On a toy excavator, the bucket cylinder's rod works the bucket through a short swinging arm on each side of the stick. Design that arm; the same piece serves both sides, 120,000 a year. It joins two pins, 20.7 mm apart, that pass across the machine. The pins are 3.08 mm thick, turn freely in the stick and in the link, and must be held fast by the arms. Each has a slightly thicker ring of 3.2 mm near its tip.

What lies under the arm ends at most 11.05 mm from the stick's middle, and the pins are made for arms between 11.2 and 13.2 mm. Beside the arm, the head of the bucket's hinge pin, 4.4 mm across, stands out to 11.9 mm. With the bucket fully curled, the head's middle comes within 6.6 mm of the line between the arm's two pins. The arm swings about 35°. If a child blocks the bucket, each arm is pulled along its length with about 33 N.

With a pin at each end and no load between, the rocker is pulled or pushed only along its length. A flat ABS bar of 2 mm is enough, the thickness the pins allow.

Each end has a six-sided socket, 3 mm across, which grips its round pin along six lines. So the pins turn with the rockers, and the wear goes to the longer holes in stick and link. The ring at a pin's tip passes the socket and comes out on the far side.

The bar is 6 to 7 mm wide with round ends. At its widest it reaches 3.6 mm from its centre line, so it clears the head of the bucket's hinge pin by 6.6 - 2.2 - 3.6 = 0.8 mm. Its weakest place is beside the outer socket, where about 2.6 mm of width is left: 33 / (2.6 x 2) = 6.4 MPa, well within ABS. The sides have 2° of draft and the mould parts at the back. The outline is the same about its centre line, so turning the piece over gives the other side.

The model, in FreeCAD:

```python
"""Rocker. X runs from the pin in the stick to the pin in the link; Z runs outward from the rocker's back, which lies 11.2 mm from the stick's middle."""

import math
import FreeCAD as App
import Part
from FreeCAD import Vector

ROCKER_LONG = 20.7
PIN = 3
ROCKER_THICK = 2
ROCKER_WAIST = (9, 3.6)
LINK_R = 3


def polar(length, angle, start=(0, 0)):
    return Vector(start[0] + length * math.cos(math.radians(angle)), start[1] + length * math.sin(math.radians(angle)), 0)


def path(corners, z=0, inset=0):
    """Closed lines through corners (x, y, radius), with an arc at each corner, all moved inward by the inset."""
    spots, runs = [Vector(x, y, z) for x, y, r in corners], []
    for k, here in enumerate(spots):
        radius = corners[k][2]
        back = (spots[k - 1] - here).normalize()
        on = (spots[(k + 1) % len(spots)] - here).normalize()
        half = back.getAngle(on) / 2
        inward = (back + on).normalize()
        centre = here + inward * (radius / math.sin(half))
        reach = radius / math.tan(half)
        run = (here + back * reach, centre - inward * radius, here + on * reach)
        runs.append([p + (centre - p) * (inset / radius) for p in run])
    edges = []
    for run, after in zip(runs, runs[1:] + runs[:1]):
        edges.append(Part.Arc(*run).toShape())
        edges.append(Part.LineSegment(run[2], after[0]).toShape())
    return Part.Wire(edges)


def hexagon(across, at=(0, 0)):
    return [polar(across / math.sqrt(3), 30 + 60 * k, at) for k in range(6)]


def socket(d, at, height):
    """A six-sided hole for a round peg, which it grips along six lines."""
    corners = hexagon(d, at)
    return Part.Face(Part.makePolygon(corners + corners[:1])).extrude(Vector(0, 0, height))


foot, head, (x, waist) = LINK_R + 0.2, LINK_R - 0.1, ROCKER_WAIST
edge = [(-foot, foot, foot - 0.1), (x, waist, 30), (ROCKER_LONG + LINK_R, head, head - 0.1)]
outline = edge + [(x, -y, r) for x, y, r in edge[::-1]]
narrowing = ROCKER_THICK * math.tan(math.radians(2))
rocker = Part.makeLoft([path(outline), path(outline, ROCKER_THICK, narrowing)], True, True)
for x in (0, ROCKER_LONG):
    rocker = rocker.cut(socket(PIN, (x, 0), ROCKER_THICK))

result = rocker
Part.show(result)
```
